This part carries 120 N m, at every step, from the ankle joint of a leg brace up to the aluminium shell round the shin; the moment acts in the plane of the shell's flat side. From the ankle axis, x across and y up the leg, the joint offers a socket 20.04 mm wide and 6 mm deep from y = 13 to its open top at y = 46, with corners of 4.3 mm radius at its closed end, a 4 mm radius along the root of its walls and M4 threads at (0, 20) and (0, 37), while the shell, 3.42 mm thick, has 12 mm bores at (±10, 117) and (0, 83), with 0.1 mm deep spot faces on the leg side for M5 screws with 16 mm heads. Sweat is constant, and 40 are needed a year.

Bending at the socket's mouth sets the material. A 20 × 6 mm bar, with its inner edges rounded to suit the socket's 4 mm root, has a section modulus near 350 mm³, so 120 N m gives about 345 MPa at each step. Tempered 420 stainless yields at 600 MPa and resists sweat.

At the shell the moment must not rest on screw threads. Three spigots of 11.96 mm are milled from the solid and fill the bores. The lowest takes 2.8 kN, or 84 MPa on the shell. They are 3.1 mm high and end 0.22 mm short of the spot faces, so the screw heads clamp the shell and not the spigots.

The top widens to 38 mm to carry the upper pair. Above the socket, the rounded edges run out to the full section. Spigots, outline and round edges are cut in one set-up; the countersinks follow from the other face.

The part in OpenSCAD (millimetres):

```openscad
// Ankle bar. Steel: it bends with 345 MPa at each step. It is a close fit in its socket, and bonded there, so that the socket's walls take the moment and not the screws.
// At the shell three spigots take it, each bonded in a bored hole.

$fn = 96;
eps = 0.01;

CLEARANCE = 4.5; // M4
FLAT_HEAD = 2.24; // ISO 10642: head over thread
EDGE_BREAK = 0.3;
SLIP = 0.04; // a running or bonded fit, off the shaft
TOOL_CORNER = 3.3; // inside corners of milled outlines
BAR_WIDTH = 20; // orthotic bar
BAR_THICK = 6;
KNEE_Z = 5;
ANKLE_SOCKET = 11;
ANKLE_SCREWS = [20, 37];
ANKLE_SOCKET_ROOT = 4; // between the socket's floor and its walls, and on the bar's edges that lie there
ANKLE_RUN_OUT = 52; // above the socket the bar's round edges run out
ANKLE_RUN_OUT_ANGLE = 15;
ANKLE_BAR_TOP = 117;
ANKLE_BAR_SPREAD = 10;
ANKLE_BAR_SCREW = 83;
ANKLE_SPIGOT_D = 12; // round each screw, on the bar's inner face; it ends inside its bore, so that the head clamps the shell
ANKLE_SPIGOT_HEIGHT = 3.1;

ANKLE_BAR_HOLES = [[-ANKLE_BAR_SPREAD, ANKLE_BAR_TOP], [ANKLE_BAR_SPREAD, ANKLE_BAR_TOP], [0, ANKLE_BAR_SCREW]];
ANKLE_FACE = KNEE_Z + BAR_THICK;
ANKLE_SOCKET_CORNER = ANKLE_SOCKET_ROOT + 0.3;
ANKLE_BAR_CORNER = ANKLE_SOCKET_CORNER + 0.2;

half = BAR_WIDTH / 2;
foot = ANKLE_SOCKET + 2;
corner_x = half - ANKLE_BAR_CORNER;
corner_y = foot + ANKLE_BAR_CORNER;
bend_y = ANKLE_RUN_OUT - ANKLE_BAR_CORNER * tan(ANKLE_RUN_OUT_ANGLE / 2);

module countersink(d) {
    r = FLAT_HEAD * d / 2;
    translate([0, 0, -r]) cylinder(h = r + eps, r1 = 0, r2 = r + eps);
}

// What a round edge loses: the wall is at x = 0, the inner face at y = 0
module edge_profile() {
    r = ANKLE_SOCKET_ROOT;
    difference() {
        translate([-r, -eps]) square([r + 1, r + eps]);
        translate([-r, r]) circle(r);
    }
}

// Along +y, with the bar on the -x side
module straight_edge(length) {
    rotate([90, 0, 0])
        translate([0, 0, -length - eps])
            linear_extrude(length + 2 * eps) edge_profile();
}

// The rounding of the bar's inner edges: round its foot, then off its sides
module ankle_bar_rounding() {
    translate([-corner_x, foot, KNEE_Z]) rotate(-90) straight_edge(2 * corner_x);
    for (side = [0, 1]) mirror([side, 0, 0]) {
        translate([corner_x, corner_y, KNEE_Z])
            rotate(-90) rotate_extrude(angle = 90)
                translate([ANKLE_BAR_CORNER, 0]) edge_profile();
        translate([half, corner_y, KNEE_Z]) straight_edge(bend_y - corner_y);
        translate([half + ANKLE_BAR_CORNER, bend_y, KNEE_Z]) {
            rotate(180 - ANKLE_RUN_OUT_ANGLE) rotate_extrude(angle = ANKLE_RUN_OUT_ANGLE)
                translate([ANKLE_BAR_CORNER, 0]) mirror([1, 0]) edge_profile();
            rotate(-ANKLE_RUN_OUT_ANGLE) translate([-ANKLE_BAR_CORNER, 0, 0])
                straight_edge(ANKLE_SOCKET_ROOT / tan(ANKLE_RUN_OUT_ANGLE) + 1);
        }
    }
}

module outline() {
    head = 16;
    r = TOOL_CORNER + 0.2;
    shoulder = ANKLE_BAR_TOP - head / 2;
    hull() {
        for (x = [-corner_x, corner_x]) translate([x, corner_y]) circle(ANKLE_BAR_CORNER);
        translate([-half, corner_y]) square([BAR_WIDTH, ANKLE_BAR_TOP - corner_y]);
    }
    translate([0, ANKLE_BAR_TOP])
        offset(r = 5) square([2 * ANKLE_BAR_SPREAD + 18 - 10, head - 10], center = true);
    for (side = [0, 1]) mirror([side, 0])
        difference() {
            translate([half - eps, shoulder - r]) square(r + eps);
            translate([half + r, shoulder - r]) circle(r);
        }
}

module spigot() {
    r = (ANKLE_SPIGOT_D - SLIP) / 2;
    translate([0, 0, -ANKLE_SPIGOT_HEIGHT]) hull() {
        cylinder(h = ANKLE_SPIGOT_HEIGHT + eps, r = r - EDGE_BREAK);
        translate([0, 0, EDGE_BREAK])
            cylinder(h = ANKLE_SPIGOT_HEIGHT - EDGE_BREAK + eps, r = r);
    }
}

module bar() {
    difference() {
        union() {
            difference() {
                translate([0, 0, KNEE_Z]) linear_extrude(BAR_THICK) outline();
                ankle_bar_rounding();
            }
            for (p = ANKLE_BAR_HOLES) translate([p[0], p[1], KNEE_Z]) spigot();
        }
        for (p = ANKLE_BAR_HOLES)
            translate([p[0], p[1], 0]) cylinder(h = ANKLE_FACE + 1, d = 5);
        for (y = ANKLE_SCREWS) translate([0, y, 0]) {
            cylinder(h = ANKLE_FACE + 1, d = CLEARANCE);
            translate([0, 0, ANKLE_FACE]) countersink(4);
        }
    }
}

bar();
```
